- Joins a webbing carrying loop to the lid of a drinking bottle. 100,000 a year.
- It hangs on a steel bar 3 mm in diameter, between two cheeks, 16.2 mm apart at the narrowest, that reach 4.5 mm below the bar and 26.4 mm above it. From 17 mm above the bar they stand 21.4 mm apart and measure 28.6 mm over their outsides; their back edges lie 4 mm behind the bar's axis there and 3 mm at the top. It must swing freely up and back, by 160°.
- Both ends of the webbing, each 25 mm wide and 1.5 thick, are fixed in it, one on the other.
- A rivet with a 4 mm shank and 8 mm heads backs up the sewing; it closes on about 6 mm.
- The loop is pulled with up to 100 N.
- It is seen and touched, and gets splashed.

The bar is captive between the cheeks, so a strip folded over it makes the simplest eye, and the same strip can cover the webbing's raw ends. Imitation leather, 1.5 mm thick, bends round the bar without cracking and stands splashes. It is cut flat on a steel-rule die, then folded, sewn and riveted.

The neck is 15.5 mm wide, which leaves at least 0.35 mm to each cheek. It stays narrow for 18.5 mm below the bar, clear of the cheeks as it hangs, then widens to 27 mm to cover the webbing with 1 mm to spare on each side. The swing sets that length: with a neck 2 mm shorter, the shoulders would touch the cheeks' back edges at about 158° and run 0.6 mm into them at 160°. At 18.5 mm they clear them by about 0.2 mm at 160°. The webbing's ends must lie level with the shoulders, 21.5 mm below the bar, or their corners would show beside the neck; the strap's designer is asked to move them 2 mm down to there. Both leaves end 43 mm below the bar.

The fold has an inside radius of 1.6 mm. That fits the bar loosely and leaves 3.2 mm between the leaves for two layers of webbing. A 4 mm hole for the rivet goes through both leaves, 35.5 mm below the bar.

At 100 N the neck's two layers carry 100 / (2 × 15.5 × 1.5) = 2.2 MPa.

CAD program (CadQuery, mm):

```python
"""Strap tab."""

import cadquery as cq

TAB_W, TAB_NECK, TAB_T = 27, 15.5, 1.5
TAB_END, TAB_SHOULDER = -43, -21.5  # the shoulders clear the cheeks' back edges when swung right up
WEB_T = 1.5
RIVET_Z = -35.5
RIVET_HOLE = 4
WEB_GAP = 0.2
FOLD_R = WEB_T + WEB_GAP / 2
TAB_FACE = FOLD_R + TAB_T


def both_sides(*corners):
    """The closed outline, from the corners of its right half."""
    points = [*corners, *[(-u, v) for u, v in reversed(corners)]]
    return cq.Workplane("XZ").polyline(points).close()


def tab_half():
    """The corners (x, z) of one side of the tab, from its end up to its neck."""
    return [(TAB_W / 2, TAB_END), (TAB_W / 2, TAB_SHOULDER), (TAB_NECK / 2, TAB_SHOULDER + 3)]


# the strip, folded over the web
fold = (
    cq.Workplane("YZ")
    .moveTo(-TAB_FACE, TAB_END)
    .lineTo(-TAB_FACE, 0)
    .threePointArc((0, TAB_FACE), (TAB_FACE, 0))
    .lineTo(TAB_FACE, TAB_END)
    .lineTo(FOLD_R, TAB_END)
    .lineTo(FOLD_R, 0)
    .threePointArc((0, FOLD_R), (-FOLD_R, 0))
    .lineTo(-FOLD_R, TAB_END)
    .close()
    .extrude(TAB_W, both=True)
)

# the outline: neck, shoulder and end corners rounded in turn
blank = (
    both_sides(*tab_half(), (TAB_NECK / 2, 2 * TAB_FACE))
    .extrude(2 * TAB_FACE, both=True)
    .edges("|Y").edges(">>Z[-2]").fillet(3)
    .edges("|Y").edges("<<Z[-2]").fillet(1)
    .edges("|Y").edges("<Z").fillet(2)
)

rivet = (
    cq.Workplane("XZ")
    .center(0, RIVET_Z)
    .circle(RIVET_HOLE / 2)
    .extrude(2 * TAB_FACE, both=True)
)

result = fold.intersect(blank).cut(rivet)
```
